The robot's face needs two bright rings round its eyes: orange, clear enough to glow in sunlight, and glossy. That makes 400,000 a year.

Each goes over a round ABS stalk that stands on the flat face. The stalk is 16.6 mm across at its foot and narrows by 0.6 degrees a side. A 0.6 mm fillet runs round the foot. Three low ribs on the stalk, 0.07 mm high and 4.5 long, are there for the ring to hold on to. The stalk ends in a dome 11.2 mm above the face, and the ring should shield it from knocks.

The ring sits flat on the face. Stalks are 30 mm apart, and the face allows 25 mm across for each ring. When the head nods fully down, a ring meets the body and stops it, so expect knocks from a child's hand. It must not crack with age where it grips.

Clear, glossy and able to take knocks points to polycarbonate, injection moulded in a polished cavity. Its weakness is cracking under lasting stress, so the grip has to be gentle.

The bore is 16.7 mm at the foot and tapers with the stalk, which leaves 0.05 mm all round. Only the stalk's three ribs touch, with 0.02 mm of interference. That strains the ring by about 0.02 / 8.35 = 0.24%, low enough to last. Scatter is the weak spot: good moulding holds each of the two diameters to about ±0.04 mm, so the fit can run from a gap of 0.02 mm, which lets the ring fall off, to an interference of 0.06 mm, which strains it by 0.72%, too much to last. So the face's designer is asked to match the stalk's ribs to moulded rings, whose bore stays as it is. The ribs' grooves in the face's mould are cut 0.03 mm deep at first, which gives 0.02 mm of interference at the very most, and are deepened until it is 0.02 mm; that takes 0.11 mm of depth at most. The matching takes out how far the two moulds miss their sizes. What still varies from shot to shot is held to ±0.015 mm on each of the two diameters, and so to ±0.015 mm on the interference. That keeps it between 0.005 and 0.035 mm, and the strain at 0.42% or less. A 0.6 mm chamfer at the back clears the fillet, so that the ring sits flat on the face.

It is 12.5 mm long and so stands 1.3 mm beyond the dome and takes the knocks first. Outside it narrows from 21.2 to 19.6 mm, which also frees it from the mould. Twelve ribs, 1.3 mm wide and about 1 mm high, catch the light and give fingers a hold. Over the ribs it measures 23.3 mm, within the 25 allowed.

The model, in CadQuery:

```python
"""Eye ring. z = 0 lies on the face."""

import math
import cadquery as cq

DRAFT = 0.6
RIB = 1.2
LEAD_IN = 0.3
FACE_THICK = 1.2
EYE_STALK = 16.6
EYE_ROOT = FACE_THICK / 2  # the fillet round the stalk's foot; the ring's chamfer is as large
EYE_RING, EYE_RING_LENGTH, EYE_RIBS, EYE_RIB, EYE_RIB_HEIGHT = (21.2, 19.6), 12.5, 12, 1.3, 1.05
EYE_PLAY = 0.05  # on the radius; the stalk's three ribs bridge it and are matched to moulded rings, to grip by 0.02


def turned(*points):
    """The profile (r, z) revolved about z."""
    return cq.Workplane("XZ").polyline(points).close().revolve(360, (0, 0, 0), (0, 1, 0))


def taper(length, angle=DRAFT):
    return abs(length) * math.tan(math.radians(angle))


back, front, length, r = EYE_RING[0] / 2, EYE_RING[1] / 2, EYE_RING_LENGTH, EYE_STALK / 2 + EYE_PLAY
ring = turned(
    (r - taper(EYE_ROOT), EYE_ROOT),
    (r + EYE_ROOT, 0),
    (back, 0),
    (front, length - LEAD_IN),
    (front - LEAD_IN, length),
    (r - taper(length) + 0.15, length),
    (r - taper(length - 0.15), length - 0.15),
)
rib = (
    cq.Workplane("XZ")
    .polyline([
        (back - RIB, 0),
        (back + EYE_RIB_HEIGHT, 0),
        (front + EYE_RIB_HEIGHT, length - 1.6),
        (front - 0.1, length - 0.5),
        (r + 0.5, length - 0.5),
    ])
    .close()
    .extrude(EYE_RIB, both=True)
)
blade = (
    cq.Workplane("XY")
    .center(back, 0)
    .rect(2 * back, EYE_RIB + 0.1)
    .extrude(length, taper=DRAFT)
    .intersect(rib)
)
for i in range(EYE_RIBS):
    ring = ring.union(blade.rotate((0, 0, 0), (0, 0, 1), i * 360 / EYE_RIBS))

result = ring
```
